Four tension springs close the tools of a yarn-picking unit. Their fixed ends need one common anchor across the unit.

All positions are from the outer face of the right side plate, going left.
- The plates are 3 mm thick, at 0 to 3 and 32 to 35, each with a 4 mm hole for the anchor.
- The springs pull in planes at 10, 25.5, 44 and 53 mm, so two of them lie outside the left plate.
- Each hook is of 0.9 mm wire and is formed for a 3.2 mm neck.
- Each spring pulls with up to 40 N, all in the same direction, and pulses up to 600 times a minute.
- No hook may wander sideways, because levers move close beside the springs.
- The anchor must not turn or creep out.
- Yearly need: 300.

One straight bar through both plates does the job. It is 55 mm long, so it is flush with the right plate and reaches 2 mm past the last spring.

The worst load is on the overhang. Two springs of 40 N, 19.5 and 10.5 mm from the middle of the left plate, give 1,200 N mm. On a 4 mm section that is about 190 MPa, which cold-drawn free-cutting steel carries.

Each spring gets a groove 1 mm wide and 3.2 mm in diameter. The 0.9 mm wire drops in and can't wander. The grooves are kept shallow, because they are the thinnest sections.

The bar is turned to 4.02 mm, a press fit in the 4 mm holes, so it needs no head, nut or clip. Small lead-ins at both ends start it straight.

The part in FreeCAD (millimetres):

```python
"""Low spring bar. z = 0 is its free left end, and the outer face of the right plate lies at z = 55."""

import FreeCAD as App
import Part
from FreeCAD import Vector

PRESS = 0.02
RIGHT_PLATE_X = 52
PLATE_T = 3
LOW_BAR_D = 4
LANE = {"clamp": 6.5, "scissor": 15.5, "presser": 25, "needle": 40.5}
SPRING_SIDE = {"clamp": -1, "scissor": -1, "presser": 1, "needle": 1}


def spring_bar(d, start, end, *grooves, width=1, lead=0.3):
    """Each groove takes a spring's hook."""
    r = (d + PRESS) / 2
    bar = Part.makeCylinder(r, end - start, Vector(0, 0, start))
    # a lead-in at both ends
    bar = bar.makeChamfer(lead, [e for e in bar.Edges if isinstance(e.Curve, Part.Circle)])
    for x in grooves:
        base = Vector(0, 0, x - width / 2)
        ring = Part.makeCylinder(r + 1, width, base).cut(Part.makeCylinder((d - 0.8) / 2, width, base))
        bar = bar.cut(ring)
    return bar


def spring_x(name):
    return LANE[name] + 4.5 * SPRING_SIDE[name]


result = spring_bar(LOW_BAR_D, 0, RIGHT_PLATE_X + PLATE_T, *map(spring_x, ("clamp", "scissor", "presser", "needle")))
Part.show(result)
```
